Stray welding current must not pass between a robot arm and the steel deck it stands on. We need a separating layer between the two, 200 a year. Measure from the arm's vertical axis. The arm's aluminium foot is a flat ring, 94 mm inside and 166 mm outside. Four M8 bolts, each tightened to 10 kN, pass on a 144 mm circle at 45, 135, 225 and 315 degrees. Flanged insulating sleeves in the foot keep bolts and washers from touching it. Two 8 mm ceramic dowels stand on the same circle at 0 and 180 degrees and locate the foot. The deck has a 48 mm hole in the middle, through which a cable plug 32 mm across must pass. The arm tips with up to 200 Nm, and the layer must not creep, or the bolts go slack. Expect dust and some spatter.

Rubber or a soft plastic would insulate but creep under the bolts. Phenolic laminate is hard, takes some heat and comes as flat sheet, so I mill a 3 mm disc from it.

Four bolts at 10 kN press on a ring of 14,700 mm², less than 3 MPa. The 200 Nm tipping load adds at most 1.4 kN at a bolt, when the arm tips in line with two opposite bolts, so the joint stays closed.

The disc is 166 mm across, like the foot, and supports all of it. The bore is 40 mm: the 32 mm plug passes with 4 mm to spare all round, and the laminate overhangs the deck's hole by as much.

All six holes are 9 mm. The dowels locate the foot, so the disc only has to let them through.

At the outer rim just 3 mm of surface separates foot and deck. Metal dust can bridge that, so the rim needs wiping.

The part in build123d (millimetres):

```python
"""Insulating plate."""

import functools
from collections import namedtuple
from build123d import *

BASE_D = 166
BASE_PCD = 144
INSULATOR_T = 3
INSULATOR_BORE = 40
CUT = Mode.SUBTRACT
PITCH = {2: 0.4, 3: 0.5, 4: 0.7, 5: 0.8, 6: 1, 8: 1.25, 10: 1.5, 16: 2}
CLEAR = {3: 3.4, 4: 4.5, 5: 5.5, 6: 6.6, 8: 9, 10: 11, 16: 17}
Drilled = namedtuple("Drilled", "at d depth tap sink recess ream", defaults=(0, 0, None, False))


def circle_of(pcd, z, count, first=0):
    """Places on a bolt circle; count may be a list of angles."""
    angles = [first + 360 * k / count for k in range(count)] if isinstance(count, int) else count
    return [Rot(0, 0, a) * Pos(pcd / 2, 0, z) for a in angles]


def plain(places, d, depth, **more):
    return [Drilled(p, d, depth, **more) for p in places]


def outline(corners):
    """A sketch from corners (u, v) or (u, v, radius)."""
    with BuildSketch() as sketch:
        area = sum(a[0] * b[1] - a[1] * b[0] for a, b in zip(corners, [*corners[1:], corners[0]]))
        Polygon(*[c[:2] for c in (corners if area > 0 else corners[::-1])], align=None)
        for corner in corners:
            if len(corner) > 2:
                fillet(sketch.vertices().sort_by_distance((*corner[:2], 0))[0], corner[2])
    return sketch.sketch


def spin(profile, at=Location(), mode=Mode.ADD):
    """Revolves corners (radius, z) about the z of at."""
    revolve(at * (Plane.XZ * outline(profile)), Axis.Z.located(at), mode=mode)


def ring_profile(bore, d, z0, z1, edge=0):
    """A ring, with the ends of its bore chamfered by edge."""
    r = bore / 2
    return [(r + edge, z0), (d / 2, z0), (d / 2, z1), (r + edge, z1), *[(r, z1 - edge), (r, z0 + edge)] * bool(edge)]


def drill(holes):
    """Cuts the holes; threads stand at their major diameter."""
    tools = []
    for h in holes:
        r = h.d / 2
        core = r - PITCH[h.d] / 2 if h.tap and h.tap < h.depth else r
        mouth = [(r, 0)]
        if h.sink:
            mouth = [(h.sink / 2, 0), (r, r - h.sink / 2)]
        if h.recess:
            mouth = [(h.recess[0] / 2, 0), (h.recess[0] / 2, -h.recess[1]), (r, -h.recess[1])]
        step = [(r, -h.tap), (core, -h.tap)] if core < r else []
        tools.append(h.at * hole_tool(((0, 0.05), (mouth[0][0] + 0.05 * bool(h.sink), 0.05), *mouth[1:], *step, (core, -h.depth), (0, -h.depth))))
    add(tools, mode=CUT)


@functools.cache
def hole_tool(profile):
    return Solid.revolve(Face(Wire.make_polygon([(r, 0, z) for r, z in profile])), 360, Axis.Z)


def base_places(z):
    return circle_of(BASE_PCD, z, 4, 45)


def base_pins(z):
    return circle_of(BASE_PCD, z, 2)


def insulator_holes():
    return plain(base_places(INSULATOR_T) + base_pins(INSULATOR_T), CLEAR[8], INSULATOR_T)


profile = ring_profile(INSULATOR_BORE, BASE_D, 0, INSULATOR_T)
holes = insulator_holes()

with BuildPart() as part:
    spin(profile)
    if holes:
        drill(holes)

result = part.part
```
